When a robot's shoulder joint overruns its range, this pin, fixed in the shoulder's cheek, meets a steel stop on the moving arm.

Measure z from the arm's middle plane. The cheek is cast aluminium (yield 185 MPa), with its inner face at z = 53 and a machined outer face at z = 69; a boss there has room for a Ø21 seat. The pin reaches inward into a groove 12.8 mm wide that turns past it on a 51.4 mm radius. Screw heads pass under it at z = 44. The stop's steel nose strikes between z = 49 and 52, and a soft pad lies below the nose down to z = 44.5.

The blow is 8.9 kN, sideways, from either direction. The pin must come out from outside before the arm can be removed. 1,500 a year.

The groove allows a point of Ø12, with 0.4 mm free on each side. It ends at z = 44.6, just over the screw heads, so it also meets the pad.

The nose strikes 2.3 mm from the shoulder at z = 52.8, so bending there is 8,900 × 2.3 / 170 mm³ = 120 MPa. That is easy for quenched and tempered 42CrMo4.

The aluminium hole is the harder case. A plain Ø12 pin would press its inner edge with about 245 MPa, over the casting's yield. A Ø18 shank over the same length brings that to about 163 MPa. So the pin is turned with a step and pressed in with 0.04 mm interference.

A Ø20 head, 1.5 mm thick, sets the depth on the outer face. An M6 thread in the head takes a puller. It stops inside the thick shank, well short of the loaded neck.

CAD program (build123d, mm):

```python
"""J2 stop pin."""

from math import cos, radians, sin, tan
from typing import NamedTuple
from build123d import *

REAR = (1, 0, 0)
UP = (0, 1, 0)
NEAR = (0, 0, 1)
LEAD = 0.5  # lead-in chamfer
STEEL_PRESS = 0.04
PITCH = {3: 0.5, 4: 0.7, 5: 0.8, 6: 1, 8: 1.25, 10: 1.5}
TAP_DRILL = {3: 2.5, 4: 3.3, 5: 4.2, 6: 5, 8: 6.8, 10: 8.5}


class Screws(NamedTuple):
    """A pattern of screws on a joint face; grip is the thickness under the heads."""
    points: list
    d: int
    length: int
    grip: float
    standard: str = "ISO4762"
    lock: str = "thread lock"


class Reducer(NamedTuple):
    """A hollow-shaft strain wave unit. Its flange seats on z = 0; depth and the input end lie below, the output face at height."""
    size: int
    flange_d: float
    body_d: float
    depth: float
    height: float
    length: float
    bore: float
    shaft_d: float
    output_d: float
    input_d: float
    input_circle: float
    flange_screws: Screws
    output_screws: Screws


class Stop(NamedTuple):
    """A hard stop: the angles of the dog's middle and of its lug on the link, and the diameters of the pin."""
    middle: float
    lug: float
    point: float
    shank: float


def at(x, y, z, normal=NEAR, turn=0):
    """A work plane; its x lies along X, or along Y where it looks along X."""
    along = Vector(UP) if abs(normal[0]) == 1 else Vector(REAR)
    return Plane((x, y, z), along.rotate(Axis((0, 0, 0), normal), turn), normal)


def level(z, normal=NEAR):
    return at(0, 0, z, normal)


def polar(r, angle, about=(0, 0)):
    return about[0] + r * cos(radians(angle)), about[1] + r * sin(radians(angle))


def circle_of(d, count, start=0):
    return [polar(d / 2, start + 360 * k / count) for k in range(count)]


SIZE_25 = Reducer(25, 115, 90, 27.5, 21, 55.5, 29, 35, 76, 42, 35.5, Screws(circle_of(102, 12), 4, 16, 9), Screws(circle_of(57, 12), 4, 16, 10.6))
SIZE_20 = Reducer(20, 95, 74, 25.5, 19, 51.5, 21, 26, 62, 34, 27.5, Screws(circle_of(84, 12, 15), 3, 14, 8), Screws(circle_of(46, 8), 4, 16, 10.6))
SIZE_17 = Reducer(17, 84, 64, 28.5, 20, 56.5, 19, 24, 54, 32, 25.5, Screws(circle_of(74, 12), 3, 14, 7), Screws(circle_of(40, 12), 3, 12, 8.1))
REDUCERS = {"J1": SIZE_25, "J2": SIZE_25, "J3": SIZE_20, "J4": SIZE_17}
STOPS = {"J2": Stop(0, -46.5, 12, 18), "J3": Stop(180, 180, 9.5, 14)}
STOP_SHOULDER, STOP_SEAT, STOP_HEAD, PULLING_THREAD = 52.8, 69, 1.5, 6
OUTPUT_FACE = 52


def spun(profile, on=Plane.XY):
    """A profile (r, z) revolved about the plane's normal."""
    return on.location * Solid.revolve(Face(Wire.make_polygon([(r, 0, z) for r, z in profile])), 360, Axis.Z)


def each(face, points):
    return [Plane(face.location * Pos(x, y)) for x, y in points]


def cut(face, points, profile):
    add([spun(profile, place) for place in each(face, points)], mode=Mode.SUBTRACT)


def point_of(d):
    return d / 2 * tan(radians(20))


def tap(face, points, d, depth):
    core, drilled = TAP_DRILL[d], depth + 2 * PITCH[d]
    cut(face, points, [(0, 2), (d / 2, 2), (d / 2, -depth), (core / 2, -depth), (core / 2, -drilled), (0, -drilled - point_of(core))])


def section(start, outside, inside=()):
    """The half section (r, z) of a turned piece, its outer corners chamfered. Steps are (diameter, up to z)."""
    def corners(steps):
        levels = [start, *(z for _, z in steps)]
        return [Vector(d / 2, z) for k, (d, _) in enumerate(steps) for z in levels[k:k + 2]]

    points, broken = corners(outside) + corners(inside or [(0, outside[-1][1])])[::-1], []
    for k, point in enumerate(points):
        a, b = point - points[k - 1], points[(k + 1) % len(points)] - point
        edge = round(min(LEAD, 0.3 * a.length, 0.3 * b.length), 1)
        broken += [point - a.normalized() * edge, point + b.normalized() * edge] if edge and point.X and a.cross(b).Z > 0 else [point]
    return [(point.X, point.Y) for point in broken]


def turn(start, outside, inside=()):
    revolve(Face(Wire.make_polygon([(r, 0, z) for r, z in section(start, outside, inside)])), Axis.Z)


joint = "J2"

stop, screws, top = STOPS[joint], REDUCERS[joint].flange_screws, STOP_SEAT + STOP_HEAD
with BuildPart() as pin:
    turn(OUTPUT_FACE - REDUCERS[joint].height + screws.grip + screws.d + 0.6,
         [(stop.point, STOP_SHOULDER), (stop.shank + STEEL_PRESS, STOP_SEAT), (stop.shank + 2, top)])
    tap(level(top), [(0, 0)], PULLING_THREAD, 9)

result = pin.part
```
